- Carries the lower ends of six upright lamps, at the foot of a robot's tower.
- It is clamped between a square spine above and a round neck post below. Datum: their common axis.
- Spine: 64 mm square, hollow, with 52 mm between the opposite lands inside it that take the pilot, and with four M6 threads on a 48 mm square. Screws come up from the post.
- Post: its top is 88 mm across. A 51.7 mm pilot rises 12 mm from it and must also centre the spine. Cables run through the pilot.
- Lamp sockets: 28 mm in diameter, standing on this part at x = 0 and ±40, y = ±55. Each has two M3 threads in its base, 16 mm apart. At x = 40, y = -55 they lie along x; at x = 0 and -40 on that side they are turned by 35°. The other side is the same, turned by 180°.
- A lamp and socket weigh about 0.24 kg.
- Yearly need: 150.

All six sockets must stand at one height and in fixed places round the spine. A single flat plate gives that without adjustment. It is 6 mm 5052-H32, cut by laser, with the small socket holes drilled afterwards.

- Thickness: 6 mm. The pilot passes through and still enters the spine by 6 mm, so it centres both. The tower's bending moment only squeezes the plate between spine and post.
- Outline: 112 x 142 mm with 16 mm corners. Each corner is concentric with a socket and leaves 2 mm round it.
- Centre hole: 52 mm, 0.3 mm over the pilot.
- Four 6.6 mm holes on the 48 mm square pass the clamping screws.
- Twelve 3.4 mm holes follow the sockets' threads. Their screws enter from below, so the lamps' side stays clear.

The part in build123d (millimetres):

```python
"""Foot plate."""

from build123d import *

LAMP_PITCH = 40
SOCKET_SCREWS = 16
SOCKET_TURN = 35
CLIP_H = 22
SPINE_W = 64
SPINE_LAND = 6
SPINE_PORTS = 48
LAMP_Y = SPINE_W / 2 + 1 + CLIP_H
FOOT_PLATE, FOOT_PLATE_T, FOOT_PLATE_R = (112, 142), 6, 16
PILOT_D = SPINE_W - 2 * SPINE_LAND
CLEARANCE = {3: 3.4, 4: 4.5, 5: 5.5, 6: 6.6, 8: 9}
SIDES = (1, -1)  # towards +x, towards -x
BOTH = (Rot(0, 0, 0), Rot(0, 0, 180))  # the sockets at y = -55, and the same turned by 180 degrees


def grid(across, along):
    return [Pos(x * across / 2, y * along / 2) for y in (-1, 1) for x in SIDES]


def pair(across):
    return [Pos(x * across / 2, 0) for x in SIDES]


def on(places, spots, z=0, turn=Location()):
    """Each spot on each place, lifted by z."""
    return [place * spot * Pos(0, 0, z) * turn for place in places for spot in spots]


HERE = [Location()]
PORTS = grid(SPINE_PORTS, SPINE_PORTS)
WINDOW_SOCKETS = [Pos(k * LAMP_PITCH, -LAMP_Y) * Rot(0, 0, SOCKET_TURN * (k < 1)) for k in (1, 0, -1)]


def cut_circles(places, diameter):
    with Locations(*[(p.position.X, p.position.Y) for p in places]):
        Circle(diameter / 2, mode=Mode.SUBTRACT)


FOOT_HOLES = on(BOTH, on(WINDOW_SOCKETS, pair(SOCKET_SCREWS)))

with BuildPart() as plate:
    with BuildSketch():
        RectangleRounded(*FOOT_PLATE, FOOT_PLATE_R)
        cut_circles(HERE, PILOT_D)
        cut_circles(PORTS, CLEARANCE[6])
        cut_circles(FOOT_HOLES, CLEARANCE[3])
    extrude(amount=FOOT_PLATE_T)

result = plate.part
```
